- Two metal shells of a transceiver housing meet along a seam on each side; this part closes both seams to radio noise and must conduct between the shells.
- It lies in a groove of the lid, 0.75 mm wide and 0.45 mm deep. The other shell closes flat over it along both sides.
- Groove's middle line, from the centre of its front cross run (x=0, y=0): across to y=±7.325 mm; back to x=22.3; out to y=±8.325 at x=23.5; straight on to its open ends at x=47.0.
- Between x=24.0 and 27.8 the seam and groove floor step 1.2 mm towards the other shell.
- Corners in plan: 0.8 mm radius on the middle line.
- Three small screws close the shells, so the closing force must stay low.
- 0 to 70 °C; 100,000 a year.

A round bead needs little force to flatten, which suits a lid held by three small screws. At 0.6 mm diameter it stands 0.15 mm out of the groove and is squeezed by 25%. Its section of 0.283 mm² fills 84% of the groove's 0.338 mm², so the rubber has room to spread and can't hold the shells apart.

Both sides are one U-shaped piece, joined by the front cross run. That is one part to lay in instead of two loose cords, and the cross run locates it lengthwise. The bead is moulded to the groove's path, including the 1.2 mm step, with bends of 0.8 mm radius, so it lies in place without being stretched.

The material is silicone filled with nickel-graphite. It is transfer moulded, with the parting line along the bead's middle and the gate on the cross run, away from the side seams.

CAD program (OpenSCAD, mm):

```openscad
/*
Seam gasket. A conductive bead that closes both side seams.

The centre of the front cross run, the brief's x = 0, lies at x = -51.8 here; +z points from the lid to the other shell.
*/

$fn = 96;

WALL = 0.8;
SEAM_FRONT_Z = 1.4;
SEAM_REAR_Z = 2.6;
SEAM_STEP_XS = [-27.8, -24];
WALL_END_X = -4;
LIP_WS = [13.9, 15.9];
BEAD_D = 0.6;
BEAD_GROOVE_W = 0.75;
BEAD_GROOVE_DEPTH = 0.45;
BEAD_BEND_R = 0.8;
BEAD_XS = [-51.8, WALL_END_X - WALL];
BEAD_JOG_XS = [-29.5, -28.3];
BEAD_YS = [for (w = LIP_WS) (w + BEAD_GROOVE_W) / 2];

// The step in the seam between the shells, in x and z.
function seam() = [[SEAM_STEP_XS[0], SEAM_FRONT_Z], [SEAM_STEP_XS[1], SEAM_REAR_Z]];

// The middle line of the seam gasket: along one side, across the front, and back along the other.
function bead_path() =
    let (
        half = [
            [BEAD_XS[0], BEAD_YS[0], SEAM_FRONT_Z],
            for (i = [0, 1]) [BEAD_JOG_XS[i], BEAD_YS[i], SEAM_FRONT_Z],
            for (p = seam()) [p[0], BEAD_YS[1], p[1]],
            [BEAD_XS[1], BEAD_YS[1], SEAM_REAR_Z]
        ],
        last = len(half) - 1
    )
    [for (s = [-1, 1], i = [0 : last])
        let (p = half[s > 0 ? i : last - i])
        [p[0], s * p[1], p[2] - BEAD_GROOVE_DEPTH + BEAD_D / 2]];

function unit(v) = v / norm(v);

// Stations [point, direction] along the arc of radius r that rounds corner b.
function bend(a, b, c, r) =
    let (
        u = unit(b - a),
        v = unit(c - b),
        angle = acos(u * v),
        inward = unit(v - (u * v) * u),
        start = b - r * tan(angle / 2) * u,
        steps = ceil(angle * $fn / 360)
    )
    [for (i = [0 : steps])
        let (t = angle * i / steps)
        [start + r * (sin(t) * u + (1 - cos(t)) * inward),
         cos(t) * u + sin(t) * inward]];

// Points of a circle of diameter d, square to the direction of its station.
function ring(station, d) =
    let (
        side = unit(cross([0, 0, 1], station[1])),
        up = cross(station[1], side)
    )
    [for (i = [0 : $fn - 1])
        let (a = 360 * i / $fn)
        station[0] + d / 2 * (cos(a) * side + sin(a) * up)];

// A round bead of diameter d along a path with corners rounded to bend_r.
module bead(path, d, bend_r) {
    n = len(path);
    stations = [
        [path[0], unit(path[1] - path[0])],
        for (i = [1 : n - 2]) each bend(path[i - 1], path[i], path[i + 1], bend_r),
        [path[n - 1], unit(path[n - 1] - path[n - 2])]
    ];
    last = len(stations) - 1;

    polyhedron(
        points = [for (s = stations) each ring(s, d)],
        faces = [
            [for (i = [0 : $fn - 1]) i],
            for (j = [0 : last - 1], i = [0 : $fn - 1])
                let (k = (i + 1) % $fn)
                [j * $fn + i, (j + 1) * $fn + i, (j + 1) * $fn + k, j * $fn + k],
            [for (i = [$fn - 1 : -1 : 0]) last * $fn + i]
        ],
        convexity = 4
    );
}

module gasket() {
    bead(bead_path(), BEAD_D, BEAD_BEND_R);
}

gasket();
```
